Lower half of a filament print head's housing. Datum: the tool flange's centre, x outward, z up.
- The upper cover ends at z = -84, x 4 to 70, y -37 to 57, with its front corners cut off 14 × 12 and its back ones rounded 16. It takes 2.9 mm tapping screws at (13, 48), (58, 46) and (59, -27). A 45 mm disc on its front, 2 thick, centred at (70, 10, -65), dips below the joint.
- Hot block, 240 °C: x 18.5 to 49, y -18 to 2, z -136 to -124. Its leads come down at y = -26. Nozzle tip at (29, -8, -143).
- In the cover, the heat sink stands on a bracket's foot: x up to 44, y -23 to 23, underside at z = -83.5. Its 12 mm stem runs down to the block, and the heads of its two M3 screws, at (19, -8) and (39, -8), reach down to z = -86.5.
- The shroud goes on from below, over block and nozzle.
- A blower's outlet opens downward at z = -84, x 23 to 39, y 46 to 54. Its air must cool the bead just under the tip.
- Air from the fan in the cover must not reach the block.
- 100 a year.

The shape is a funnel with an air duct that bends inward, which printing makes in one piece. ASA is used, printed on its deck.

That deck, 2 mm thick, closes the top but for a 36 × 33 mm opening, which lets block and leads through as the shroud goes on. The bracket's foot covers only 29 × 27 mm of it. Alone it would leave about 400 mm² open to the fan's air, in strips 7 mm wide in front and 6 mm at the side. A sheet of self-adhesive silicone sponge, 1 mm thick, is to close them, and is asked of the bracket's designer: x 13 to 53, y -31 to 6, stuck under the foot before the block goes on, with holes for the stem and the two screw heads, and knife slits from its edge for the leads. The sheet's rim laps the deck by 2 mm all round. The deck lies 0.5 mm below the foot, so at the back and on the blower's side it squeezes the rim; a 0.25 mm film would leave a gap there. In front and on the leads' side the foot doesn't reach the rim, which only lies on the deck, pressed down by the fan's air. Until the sheet is fitted, that air reaches the block. Below, the walls taper to a mouth at z = -128, so the nozzle stands clear of them by 15 mm. ASA softens near 100 °C, so the walls keep at least 6.7 mm from the block and the duct 8.5. Whether that is enough is to be tested hot.

The duct takes the blower's 16 × 8 outlet and narrows to a slot under 4 mm high. It points about 30° down, so the air crosses the nozzle's axis 2 to 6 mm below the tip.

Three screws bear on 4 mm of plastic, in scallops at the corners. A shallow recess in front takes the cover's disc.

The part in CadQuery (millimetres):

```python
"""Head shroud. Its deck keeps the fan's air off the heater block and the print only with a sheet of silicone sponge under the bracket's foot that closes its opening."""

import math
import cadquery as cq

Z = cq.Vector(0, 0, 1)


def outline(corners, z):
    """A wire at height z through corners (u, v, radius)."""
    points = [cq.Vector(c[0], c[1], 0) for c in corners]
    wire = cq.Workplane("XY", origin=(0, 0, z))
    for k, p in enumerate(points):
        r = corners[k][2]
        a, b = (points[k - 1] - p).normalized(), (points[(k + 1) % len(points)] - p).normalized()
        half = math.acos(max(-1, min(1, a.dot(b)))) / 2
        back = r / math.tan(half)
        start, end = p + a * back, p + b * back
        middle = p + (a + b).normalized() * (r / math.sin(half) - r)
        wire = wire.lineTo(start.x, start.y) if k else wire.moveTo(start.x, start.y)
        wire = wire.threePointArc((middle.x, middle.y), (end.x, end.y))
    return wire.close().val()


def grown(corners, by):
    """An outline that runs anticlockwise, moved outward."""
    points, out = [cq.Vector(c[0], c[1], 0) for c in corners], []
    for k, p in enumerate(points):
        a, b = (p - points[k - 1]).normalized(), (points[(k + 1) % len(points)] - p).normalized()
        q = p - Z.cross(a + b) * (by / (1 + a.dot(b)))
        out.append((q.x, q.y, corners[k][2] + by))
    return out


def ruled(*sections):
    return cq.Workplane(obj=cq.Solid.makeLoft([outline(corners, z) for corners, z in sections], True))


BRACKET_T = 4
NOZZLE = cq.Vector(29, -8, -143)
HOOD_X = (BRACKET_T, 70)
SEAM, BOTTOM, WALL = -84, -128, 2
GRILLE, LOBE = (70, 10, -65), 45
RIM = [(BRACKET_T, -37, 16), (56, -37, 6), (70, -25, 6), (70, 45, 6), (56, 57, 6), (BRACKET_T, 57, 16)]
MOUTH = [(8, -32, 7), (53, -32, 4), (58, -27, 4), (58, 17, 4), (45, 33, 4), (8, 33, 7)]
DUCT_X = (23, 39)
DUCT_WALL = [(40, SEAM), (56, SEAM), (32.5, BOTTOM), (14, -138.5), (10.5, -132), (21, -126), (40, -89.5)]
DUCT_AIR = [(46, SEAM), (54, SEAM), (30.5, -127), (12, -137.5), (10, -134.5), (22.5, -127.5)]
SHROUD_SCREWS = [(13, 48), (58, 46), (59, -27)]
BLOCK_X = (-10.5, 20)

rim, mouth, share = grown(RIM, -WALL - 0.3), grown(MOUTH, -WALL - 0.3), 2 * WALL / (SEAM - BOTTOM)
under_deck = [[a + (b - a) * share for a, b in zip(*pair)] for pair in zip(rim, mouth)]  # the walls meet it square

posts = cq.Workplane("XY", origin=(0, 0, SEAM + 1)).pushPoints(SHROUD_SCREWS).circle(5.6).extrude(-46)
room = ruled((under_deck, SEAM - WALL), (under_deck, SEAM - 2 * WALL), (mouth, BOTTOM)).cut(posts)
shroud = ruled((RIM, SEAM), (MOUTH, BOTTOM)).cut(room)

# passes the block and its leads
x0, x1 = NOZZLE.x - 14, NOZZLE.x + BLOCK_X[1] + 2
y0, y1 = NOZZLE.y - 21, NOZZLE.y + 12
passage = (
    cq.Workplane("XY", origin=((x0 + x1) / 2, (y0 + y1) / 2, SEAM - WALL))
    .rect(x1 - x0, y1 - y0)
    .extrude(WALL)
    .edges("|Z")
    .fillet(2)
)
shroud = shroud.cut(passage)

duct = cq.Workplane("YZ", origin=(DUCT_X[0] - WALL, 0, 0)).polyline(DUCT_WALL).close().extrude(DUCT_X[1] - DUCT_X[0] + 2 * WALL)
air = cq.Workplane("YZ", origin=(DUCT_X[0], 0, 0)).polyline(DUCT_AIR).close().extrude(DUCT_X[1] - DUCT_X[0])
shroud = shroud.union(duct).cut(air)

shroud = shroud.cut(cq.Workplane("YZ", origin=GRILLE).circle((LOBE + 0.6) / 2).extrude(-(WALL + 0.3)))

middle = (sum(HOOD_X) / 2, GRILLE[1])
for x, y in SHROUD_SCREWS:  # each screw lies in a scallop of a corner
    corner = (math.copysign(1, x - middle[0]), math.copysign(1, y - middle[1]), 0)
    scallop = (
        cq.Workplane(cq.Plane(origin=(x, y, SEAM - 4), xDir=corner, normal=(0, 0, 1)))
        .moveTo(0, 3.2)
        .threePointArc((-3.2, 0), (0, -3.2))
        .lineTo(16, -3.2)
        .lineTo(16, 3.2)
        .close()
        .extrude(-42)
    )
    shroud = shroud.cut(scallop)

shroud = shroud.cut(cq.Workplane("XY", origin=(0, 0, SEAM)).pushPoints(SHROUD_SCREWS).circle(3.4 / 2).extrude(-4))

result = shroud
```
